Each of the two hinges of a delivery robot's cargo door needs a fixed bracket on a 20 mm square steel hoop, to hold the M6 thread of an upright hinge pin and to stop the door at 100°. From the pin's axis, the hoop's side face lies 11 mm inboard and its front face, which leans 11° where the hoop curves, 6.4 to 7.4 mm to the rear over the bracket's height; at 100° a 14 mm round buffer on the door's arm arrives from inboard, with its centre 68 mm from the axis, 3° outboard of straight ahead. A pull of 100 N at the open door's handle, 535 mm out, puts 790 N on the buffers, which one bracket must bear alone; the hinges stand outdoors, and 40 brackets are used a year.

All the loads at the stop lie in one horizontal plane, so a flat plate on edge to them is the stiffest simple answer. I cut it from 5 mm S355 by laser, with no bends.

A notch sits on two faces of the hoop, 19 mm along its side and 18 mm along its front. It locates the plate and gives two welds at right angles, which resist the stop's twist. Because the front face leans, the notch as drawn clears it by 0.4 mm at one edge of the plate and by 1.4 mm at the other. Pushed home before welding, the plate sits 0.4 mm further back, which the stop's flat face allows, and the front weld bridges a gap that opens to 1 mm. From there the plate runs forward as a tapering horn. Its end face lies 7 mm from the buffer's centre, so the buffer lands flat on it at 100°. With all 790 N on one horn the bending stress is about 60 MPa near the tip, and less toward the hoop, where the plate is deeper.

The pin's hole is drilled and tapped after welding, both brackets in line, because the hinge would bind if welding heat moved one axis.

The model, in CadQuery:

```python
"""Hinge lug. About the door's axis. Its notch sits on two faces of the right hoop; the sleeve of the door's stop meets its horn."""

import math
import cadquery as cq

PLATE = 5
SKIN_HALF = 236
DOOR_AXIS = (-250, -247)
DOOR_SWING = 100
LUG_NOTCH = 6
NECK_R = 68
NECK_END = 97
STOP_SLEEVE = (9.7, 14, 6)


def way(degrees):
    return cq.Vector(math.cos(math.radians(degrees)), math.sin(math.radians(degrees)))


root, stop = -DOOR_AXIS[1] - SKIN_HALF, NECK_END - DOOR_SWING
horn = [(way(stop) * reach + way(stop - 90) * (STOP_SLEEVE[1] / 2)).toTuple()[:2] for reach in (NECK_R + 8, NECK_R - 6)]
outline = [(-25, root), (-25, 0), (-4, -20), (horn[0][0], -20), *horn, (4, root + 18), (-LUG_NOTCH, root + 18), (-LUG_NOTCH, root)]

lug = (
    cq.Workplane("XY")
    .polyline(outline)
    .close()
    .extrude(-PLATE)
    .edges("|Z")
    .filter(lambda edge: edge.Center().y < root / 2)
    .fillet(3)
    .faces(">Z")
    .workplane(origin=(0, 0, 0))
    .hole(6)
)

result = lug
```
